- Fastens the tape's clear leader, 0.04 mm thick and 12.7 mm wide, to a reel's hub.
- Datum: the reel's axis, with x out through the middle of the hub's channel.
- The hub is 26 mm across. Its channel has sides at y ±6.2 and is 13.9 mm high. From radius 10.6 to 11.5 the upper flange's ring reaches 0.6 mm down into it, which leaves 13.3 mm for the legs. Near the sides its floor is at x 8.2; in the middle it bulges out to radius 9.5.
- From x 8.2 to 9.34 each side is recessed a further 0.3 mm, behind a lip.
- The leader runs down the channel's sides, under this piece.
- The first turns of tape lie over it, so it must complete the hub's round face.
- It is pushed in from outside, and must hold when the recorder pulls the tape to its end.
- 20 million a year.

A piece that snaps in and keeps pressing needs a springy, low-friction plastic: acetal, injection moulded. It is a bow 0.85 mm thick and 13 mm high, parted at half height so that the draft is shared between both halves.

The crown follows a radius of 12.9 mm, 0.1 mm inside the hub's face before the legs are squeezed. The legs are 12 mm apart outside, 0.2 mm clear of each channel side.

Their barbs span 13.2 mm. Each passes its lip by bending in 0.4 mm plus the leader's thickness, then opens into the recess. There it would stand 0.1 mm beyond the wall, so it stays sprung and pinches the leader. Slopes on the barbs lead them in. The toes end at x 8.4, which leaves 0.2 mm to press the barbs past the lips.

The model, in OpenSCAD:

```openscad
// Leader clamp. A bow whose barbed legs pinch the leader against the sides of the hub's channel. Drawn unsprung: seated, its crown rises flush with the hub.

$fn = 360;

DRAFT = 0.6;
FIT = 0.1;
HUB_R = 13;
CHANNEL_W = 12.4;
CLAMP_H = 13;
CLAMP_TOE = 8.4;
CLAMP_LIP = 9.3;
CLAMP_T = 0.85;
BARB = 0.3;
SQUEEZE = 0.1;

eps = 0.001;

half = CHANNEL_W / 2 - 2 * FIT;
tip = CHANNEL_W / 2 + BARB + SQUEEZE;
height = CLAMP_H / 2;
slope = tan(DRAFT);
lean = height * slope;

// Cutting tools run past the top and bottom faces
reach = height + 1;

// A round of radius r at mid-height, growing by slope towards both ends
module cone(r, slope) {
    end_r = r + reach * slope;
    rotate_extrude()
        polygon([[0, -reach], [end_r, -reach], [r, 0], [end_r, reach], [0, reach]]);
}

// A convex outline, full size at mid-height and narrowing towards both ends
module drafted() {
    hull() {
        linear_extrude(eps, center = true) children();
        linear_extrude(CLAMP_H, center = true) offset(delta = -lean) children();
    }
}

// The hollow widens towards the top as the walls narrow
module hollow() {
    inner_r = HUB_R - FIT - CLAMP_T;
    inner_y = half - CLAMP_T;
    end_y = inner_y + reach * slope;
    intersection() {
        rotate([90, 0, 90])
            linear_extrude(HUB_R)
                polygon([
                    [-end_y, -reach],
                    [end_y, -reach],
                    [inner_y, 0],
                    [end_y, reach],
                    [-end_y, reach],
                    [-inner_y, 0]
                ]);
        cone(inner_r, slope);
    }
}

// Barbed toes
module barbs() {
    drafted()
        polygon([
            [CLAMP_TOE, -half],
            [CLAMP_LIP - 2 * FIT, -tip],
            [CLAMP_LIP, -tip],
            [CLAMP_LIP, tip],
            [CLAMP_LIP - 2 * FIT, tip],
            [CLAMP_TOE, half]
        ]);
}

// Legs and crown, rooted inside the barbs
module bow() {
    root = (CLAMP_TOE + CLAMP_LIP) / 2;
    drafted()
        translate([(root + HUB_R) / 2, 0])
            square([HUB_R - root, 2 * half], center = true);
}

module clamp() {
    difference() {
        intersection() {
            union() {
                bow();
                barbs();
            }
            cone(HUB_R - FIT, -slope);
        }
        hollow();
    }
}

clamp();
```
